Two gripping rollers run side by side, and the gap between them must be adjustable by ±0.2 mm. Each roller end needs a carrier for its bearing, screwed to a flat wall. Datum: the roller's axis, at the wall.

- Bearing: 686, 6 × 13 × 5 mm, with an inner ring 8.2 mm across. It needs 0.6 mm of axial float. The 6 mm journal ends 0.5 mm beyond it.
- Wall: M3 threads 12.5 mm either side of the axis, in line with the other roller.
- The other roller's axis is 40.6 mm away and has a carrier of its own.
- At one end a motor's flat side lies 9 mm below the axis.

The radial load stays under 60 N at up to 400 rpm. Outdoors, with plant dust. Twenty a year.

The gap is set by moving the bearings, so the carrier is a separate small block that slides on the wall before it is clamped. Its screw holes are 4 mm for M3 screws. That gives ±0.5 mm of shift, more than the gap asks.

The motor below sets the height. At 17 mm the block reaches 8.5 mm below the axis and still leaves 2 mm of wall around the 13 mm bearing. At 34 mm long it leaves 6.6 mm to the next carrier.

The seat is 5.6 mm deep, which is the bearing's 5 mm plus its float. Behind it a 10 mm bore passes through the 7 mm block. The remaining shoulder catches only the outer ring, and the journal's end runs free.

I mill it from 6061-T6, with seat, holes and outline in one set-up, then turn it over and face it. It is anodised black. The bearing has to slide in its seat, so the seat is milled to 13 H7 (13.000 to 13.018 mm) and plugged during anodising, which would narrow it.

CAD program (CadQuery, mm):

```python
"""Bearing carrier. A 686 bearing floats in its seat. The play in its screw holes lets the gap between the rollers be set. The face at z = 0 lies on the wall, and the block reaches down from it."""

import cadquery as cq

LEAD_IN = 0.4
ROLLER_BEARING = (6, 13, 5, 8.2)
END_PLAY = 0.6
CARRIER, CARRIER_PITCH, CARRIER_BORE, CARRIER_HOLE, CARRIER_SEAT = (34, 17, 7), 25, 10, 4, ROLLER_BEARING[2] + END_PLAY

carrier = (
    cq.Workplane("XY")
    .rect(*CARRIER[:2])
    .extrude(-CARRIER[2])
    .edges("|Z")
    .fillet(4)
    .faces(">Z")
    .workplane()
    .cboreHole(CARRIER_BORE, ROLLER_BEARING[1], CARRIER_SEAT)
    .faces(">Z")
    .edges(cq.selectors.RadiusNthSelector(-1))
    .chamfer(LEAD_IN)
    .faces(">Z")
    .workplane(origin=(0, 0, 0))
    .rarray(CARRIER_PITCH, 1, 2, 1)
    .hole(CARRIER_HOLE)
)

result = carrier
```
